Design the rotating top of a drone's outrunner motor, which carries torque from the magnet ring to the propeller. Heights are from the motor's base. The magnet ring is 120 mm outside and 116.04 mm in bore, and ends at 31 mm. The shaft has a 12.04 mm seat and a 16 mm head whose underside is at 55 mm. The propeller's flat plate also sits at 55 mm, with four M4 screws on a 30 mm circle. The upper bearing's inner ring, 17 mm across, ends at 29 mm, and the windings reach 31 mm high and 53 mm out. The propeller lifts with 340 N, the torque peaks at 14 N m and the speed at 3,900 rpm. The windings need cooling air, in rain and spray mist. The yearly need is 8,000.

At 8,000 a year a ribbed, open shape is cheapest as an A380 die casting, with only the fits turned. A 116 mm spigot, 2.5 mm long, centres the magnet ring, which is bonded against a shoulder. The hub is bored 12 mm for a 0.04 mm press fit, and its foot touches only the bearing's inner ring.

The shaft's head overlaps the bell's top face, so the 340 N of lift presses on about 64 mm², or 5 MPa, and does not rely on the press fit. The propeller seat is a hollow pedestal with a 4 mm roof. Small blocks under it give the M4 threads 14 mm of depth.

The top web is 2.5 mm thick. Eight windows open about 40 cm² for air that has passed the windings. Each 8 mm spoke between them has a rib below, which stays 2.5 mm above the windings.

The part in FreeCAD (millimetres):

```python
"""Rotor bell."""

import FreeCAD as App
import Part
from FreeCAD import Vector
import math

MOTOR_D, MOTOR_TOP, PEDESTAL_TOP = 120, 39, 55
STACK = (6, 28)
YOKE_BORE, BELL_SEAT = 116, 31
BELL_SPOKES = 8
SPOKE_W = 8
BELL_VENTS = (28, 51)
SHAFT_D = 12
BEARING_W = 8
BEARINGS = (2, 21)
PROP_CIRCLE = 15


def tan(a):
    return math.tan(math.radians(a))


def turned(points):
    """A half section of (radius, height) points, revolved about z."""
    corners = [Vector(r, 0, z) for r, z in points]
    section = Part.Face(Part.makePolygon(corners + corners[:1]))
    return section.revolve(Vector(0, 0, 0), Vector(0, 0, 1), 360)


def post(d, z0, z1, draft=0.0):
    """A round boss or pin that is d across at z0 and narrows by its draft toward z1."""
    base, axis, high = Vector(0, 0, z0), Vector(0, 0, z1 - z0), abs(z1 - z0)
    if draft:
        return Part.makeCone(d / 2, d / 2 - high * tan(draft), high, base, axis)
    return Part.makeCylinder(d / 2, high, base, axis)


def slab(x0, x1, y0, y1, z0, z1, draft=0.0):
    """A block or rib that has these sides at z0 and narrows by its draft toward z1."""
    less = abs(z1 - z0) * tan(draft)
    wires = []
    for e, z in ((0, z0), (less, z1)):
        corners = [Vector(x0 + e, y0 + e, z), Vector(x1 - e, y0 + e, z), Vector(x1 - e, y1 - e, z), Vector(x0 + e, y1 - e, z)]
        wires.append(Part.makePolygon(corners + corners[:1]))
    return Part.makeLoft(wires, True, True)


def polar(shape, radius, count, start):
    """Copies of a shape, evenly spaced on a circle about z."""
    moved = shape.translated(Vector(radius, 0, 0))
    return [moved.rotated(Vector(0, 0, 0), Vector(0, 0, 1), start + i * 360 / count) for i in range(count)]


def vent_outline(grow, z):
    """The rounded outline of the vent on +x, between two spokes, grown on all sides."""
    radius, half = 3 + grow, SPOKE_W / 2 - grow
    turn = App.Rotation(Vector(0, 0, 1), 180 / BELL_SPOKES)
    corners = []
    for rim, side in ((BELL_VENTS[0] - grow, -1), (BELL_VENTS[1] + grow, 1)):
        # worked out with the spoke along x, then turned to the spoke's angle
        reach = rim - side * radius
        centre = Vector(math.sqrt(reach ** 2 - (half + radius) ** 2), -half - radius, 0)
        on_spoke = centre + Vector(0, radius, 0)
        on_rim = centre * (rim / reach)
        middle = centre + ((on_spoke + on_rim) * 0.5 - centre).normalize() * radius
        corners.append([turn.multVec(p) + Vector(0, 0, z) for p in (on_rim, middle, on_spoke)])
    inner, outer = corners
    inner_low, outer_low = [[Vector(p.x, -p.y, p.z) for p in corner] for corner in corners]
    curves = [
        Part.Arc(*inner),
        Part.LineSegment(inner[2], outer[2]),
        Part.Arc(outer[2], outer[1], outer[0]),
        Part.Arc(outer[0], Vector(BELL_VENTS[1] + grow, 0, z), outer_low[0]),
        Part.Arc(*outer_low),
        Part.LineSegment(outer_low[2], inner_low[2]),
        Part.Arc(inner_low[2], inner_low[1], inner_low[0]),
        Part.Arc(inner_low[0], Vector(BELL_VENTS[0] - grow, 0, z), inner[0]),
    ]
    return Part.Wire([curve.toShape() for curve in curves])


def bell_casting():
    r, lip = MOTOR_D / 2, STACK[1] + 0.5
    part = turned([(5.2, lip), (9.5, lip), (10.3, PEDESTAL_TOP - 4), (18.5, PEDESTAL_TOP - 4), (19.3, MOTOR_TOP - 2.5), (r - 7, MOTOR_TOP - 2.5), (r - 4.8, MOTOR_TOP - 5), (r - 4.4, lip), (r - 1.5, lip),
                   (r - 1.4, BELL_SEAT - 0.5), (r + 0.7, BELL_SEAT - 0.5), (r + 0.5, MOTOR_TOP - 2), (r - 1.5, MOTOR_TOP), (24, MOTOR_TOP), (22.3, MOTOR_TOP + 2), (21.8, PEDESTAL_TOP + 0.5), (4.5, PEDESTAL_TOP + 0.5)])
    part = part.fuse(polar(slab(-6.5, 5.5, -3.2, 3.2, PEDESTAL_TOP - 14, PEDESTAL_TOP - 2, -2), PROP_CIRCLE, 4, 45)).removeSplitter()
    part = part.cut(polar(post(3.2, PEDESTAL_TOP + 0.5, PEDESTAL_TOP - 7, 2.5), PROP_CIRCLE, 4, 45))
    vent = Part.makeLoft([vent_outline(0, MOTOR_TOP), vent_outline(3 * tan(3), MOTOR_TOP - 3)], True, True)
    part = part.cut(polar(vent, 0, BELL_SPOKES, 0))
    # a rib under each spoke: air comes in under the magnet ring, passes the windings and leaves by the vents
    rib = slab(20.5, r - 4, -1, 1, MOTOR_TOP - 5.5, MOTOR_TOP - 1, -3)
    return part.fuse(polar(rib, 0, BELL_SPOKES, 180 / BELL_SPOKES)).removeSplitter()


r, foot = MOTOR_D / 2, BEARINGS[1] + BEARING_W
part = bell_casting()
part = part.cut(turned([(YOKE_BORE / 2, 20), (65, 20), (65, 45), (r, 45), (r, BELL_SEAT), (YOKE_BORE / 2, BELL_SEAT)]))
part = part.cut(turned([(0, 20), (15, 20), (15, foot + 1), (8.25, foot + 1), (8.25, foot), (SHAFT_D / 2, foot), (SHAFT_D / 2, PEDESTAL_TOP - 0.6), (SHAFT_D / 2 + 0.6, PEDESTAL_TOP), (30, PEDESTAL_TOP), (30, 60), (0, 60)]))
part = part.cut(polar(post(4, PEDESTAL_TOP - 15, PEDESTAL_TOP), PROP_CIRCLE, 4, 45))

result = part.removeSplitter()
Part.show(result)
```
